The first gear of a clockwork toy must stay still while the spring is wound, and be carried round as it runs. Please design that gear.

Zero is the front face of the spring hub's flange, on the arbor's axis.
- It turns on a 4.22 mm sleeve.
- A ratchet disc, 13.4 mm in diameter and turning with the arbor, has its back at 1.45 mm. The 13.0 mm disc of a wheel in front of it reaches 2.4 mm.
- Two opposite spring pawls slope back from the disc to 0.4 mm. Each is 1.5 mm wide, 4.1 to 5.6 mm to the side of the axis, and its tip ends 3.0 mm past it. They push anticlockwise, seen from the front.
- It drives a gear of module 0.4, 20°, 31 teeth, 16.2 mm away, between 0.1 and 2.4 mm.
- A spark wheel overlaps its edge from 2.9 mm on.

Torque is up to 48 N mm at about 60 rpm. A pick-up at least every 60° keeps lost motion small. 30,000 a year.

At module 0.4, a 16.2 mm centre distance and a 31-tooth mate leave 50 teeth. The tooth load is 48 / 10 = 4.8 N, light enough for moulded acetal, which also slides well on the metal sleeve and under the clicking pawls.

The gear is 2.3 mm wide to match its mate. A 14 mm recess in the front takes the ratchet disc and the wheel before it, so that they share the gear's width. What remains is a 0.85 mm web with six windows, one every 60°.

The pawls drop into two opposite windows and push on their end faces. Each carries 48 / (2 x 4.85) = 4.9 N. The windows are round outside, at 6.7 mm radius, because the pawls' outer corners sweep at about 6.4 mm.

A 5.8 mm boss lengthens the bearing to 1.27 mm and leaves 0.18 mm of end float. The bore is 4.3 mm. Recess and windows open to the front, so the mould needs no slides.

CAD program (FreeCAD, mm):

```python
"""Main gear. Its back face lies on z = 0, which is 0.1 mm in front of the brief's zero; +Z points to the front.

The LEVEL values count from a plane 1.4 mm in front of the brief's zero.
"""

import FreeCAD as App
import Part
from FreeCAD import Vector
from math import acos, cos, degrees, pi, radians, sin, sqrt, tan


def polar(length, angle):
    return Vector(length * cos(radians(angle)), length * sin(radians(angle)), 0)


MODULE, PRESSURE_ANGLE, THINNING = 0.4, 20, 0.03
MAIN_TEETH = 50
MAIN_LEVEL, MAIN_WIDTH = -1.3, 2.3
PLAY = 0.08
CROWN_LEVEL = 0.2
RATCHET_SHEET = 0.15
PAWL_ROOT = 3.0
PAWL_LENGTH = 5.9
PAWL_ANGLE = 10
PAWL_BEND_R = 1.0
CLICKS, CLICK_START, CLICK_R, CLICK_LENGTH = 6, 3.9, 6.7, 3.05  # the windows are round outside, clear of the pawls' corners
RECESS_D, MAIN_WEB, MAIN_BOSS_D, MAIN_BORE = 14.0, 0.85, 5.8, 4.3
MOULD_DRAFT = 1


def gear_outline(teeth, shift=0.0, addendum=1.0, module=MODULE):
    """Involute spur teeth, one of them on +X."""
    alpha, pitch = radians(PRESSURE_ANGLE), module * teeth / 2
    base, tip, root = pitch * cos(alpha), pitch + module * (addendum + shift), pitch - module * (1.25 - shift)
    start = max(base, root)

    def half(r):
        roll = acos(min(base / r, 1))
        return degrees((pi / 2 + 2 * shift * tan(alpha) - THINNING / module) / teeth + tan(alpha) - alpha - tan(roll) + roll)

    edges = []
    for k in range(teeth):
        middle = 360 * k / teeth
        rising = [polar(r, middle - half(r)) for r in (start, (start + tip) / 2, tip)]
        falling = [polar(r, middle + half(r)) for r in (tip, (start + tip) / 2, start)]
        foot = polar(root, middle + half(start))
        next_foot = polar(root, middle + 360 / teeth - half(start))
        if root < base:
            edges.append(Part.LineSegment(polar(root, middle - half(start)), rising[0]).toShape())
        edges.append(Part.Arc(*rising).toShape())
        edges.append(Part.LineSegment(rising[-1], falling[0]).toShape())
        edges.append(Part.Arc(*falling).toShape())
        if root < base:
            edges.append(Part.LineSegment(falling[-1], foot).toShape())
        edges.append(Part.LineSegment(foot, next_foot).toShape())
    return Part.Face(Part.Wire(edges))


PAWL_TIP = -PAWL_ROOT + (PAWL_BEND_R + RATCHET_SHEET) * sin(radians(PAWL_ANGLE)) + PAWL_LENGTH * cos(radians(PAWL_ANGLE))
RATCHET_LEVEL = CROWN_LEVEL - RATCHET_SHEET

gear = gear_outline(MAIN_TEETH).extrude(Vector(0, 0, MAIN_WIDTH))
recess = Part.makeCone(
    RECESS_D / 2,
    RECESS_D / 2 + MAIN_WIDTH * tan(radians(MOULD_DRAFT)),
    MAIN_WIDTH,
    Vector(0, 0, MAIN_WEB),
)
boss = Part.makeCylinder(MAIN_BOSS_D / 2, RATCHET_LEVEL - MAIN_LEVEL - PLAY)
gear = gear.cut(recess).fuse(boss).removeSplitter()

# One window, with its outer side on the circle of CLICK_R
high = PAWL_TIP + 0.01
low = high - CLICK_LENGTH
inner_low, inner_high = Vector(CLICK_START, low, 0), Vector(CLICK_START, high, 0)
outer_low = Vector(sqrt(CLICK_R**2 - low**2), low, 0)
outer_high = Vector(sqrt(CLICK_R**2 - high**2), high, 0)
middle_y = (low + high) / 2
outer_middle = Vector(sqrt(CLICK_R**2 - middle_y**2), middle_y, 0)
window = Part.Face(Part.Wire([
    Part.LineSegment(inner_low, outer_low).toShape(),
    Part.Arc(outer_low, outer_middle, outer_high).toShape(),
    Part.LineSegment(outer_high, inner_high).toShape(),
    Part.LineSegment(inner_high, inner_low).toShape(),
])).extrude(Vector(0, 0, MAIN_WIDTH))

for k in range(CLICKS):
    gear = gear.cut(window.rotated(Vector(0, 0, 0), Vector(0, 0, 1), 360 * k / CLICKS))
gear = gear.cut(Part.makeCylinder(MAIN_BORE / 2, MAIN_WIDTH))

result = gear
Part.show(result)
```
